A captive thumbscrew needs a fixed sleeve to guide it and keep it on a sheet-metal ear; 100,000 a year. Zero is the ear's front face, positive outward.

The ear is 1 mm steel with a 4.6 mm hole, countersunk at 90° to 5.4 mm at the back. That back lies flat on the chassis, so nothing may stand out of it.

An M3 screw passes through and must float 0.25 mm each way. The underside of its 6.1 mm collar is at 12 when released, and must come to rest at 7 when tight. A spring, 4.2 mm outside with 0.4 mm wire, pushes the collar outward with up to 5 N and needs at least 4 mm of length when compressed.

The screw's knob surrounds the sleeve with a 6.8 mm bore. Its inturned lip, 5.9 mm in bore, must catch at 6.5 on release. Clamp load and a pull on the ear add up to about 250 N.

The sleeve has to be flared into the ear after it is turned, so I want a ductile metal that does not rust: stainless steel 304, from an automatic lathe.

Its 4.6 mm shank is flared into the countersink and ends flush. A 5.4 mm body gives it a shoulder on the ear's front. The body is 7 mm high, which sets where the collar stops, and the clamp load runs straight down its wall: 250 N on 7.7 mm² is 32 MPa.

The bore is 4.4 mm, 0.1 clear of the spring all round. It ends at a ledge 0.6 mm above the ear, which leaves the compressed spring 6.4 mm. The hole through the ledge is 3.5 mm, for the screw's float.

At the top, a flange 6.3 mm across and 0.5 thick catches the knob's lip at 6.5. It has 0.25 mm of room in the knob's bore, the same float as the screw.

The model, in OpenSCAD:

```openscad
// Ferrule.

$fn = 96;

T = 1;
M3 = 3;
KNOB_Z = 6;
LIP = 0.5;
FERRULE_D = 5.4;
FERRULE_FLANGE = 6.3;
FERRULE_BORE = 4.4;
SHANK_D = 4.6;
FLARE_D = 5.4;
LEDGE = 0.6;
FLOAT = 0.25;  // screw and knob shift so far each way to find the chassis' thread
FERRULE_HOLE = M3 + 2 * FLOAT;
FERRULE_L = KNOB_Z + 2 * LIP;

flare = (FLARE_D - SHANK_D) / 2;

rotate_extrude()
    polygon([
        [FERRULE_HOLE / 2 + flare, -T],
        [FLARE_D / 2, -T],
        [SHANK_D / 2, flare - T],
        [SHANK_D / 2, 0],
        [FERRULE_D / 2, 0],
        [FERRULE_D / 2, FERRULE_L - LIP],
        [FERRULE_FLANGE / 2, FERRULE_L - LIP],
        [FERRULE_FLANGE / 2, FERRULE_L],
        [FERRULE_BORE / 2, FERRULE_L],
        [FERRULE_BORE / 2, LEDGE],
        [FERRULE_HOLE / 2, LEDGE],
        [FERRULE_HOLE / 2, flare - T],
    ]);
```
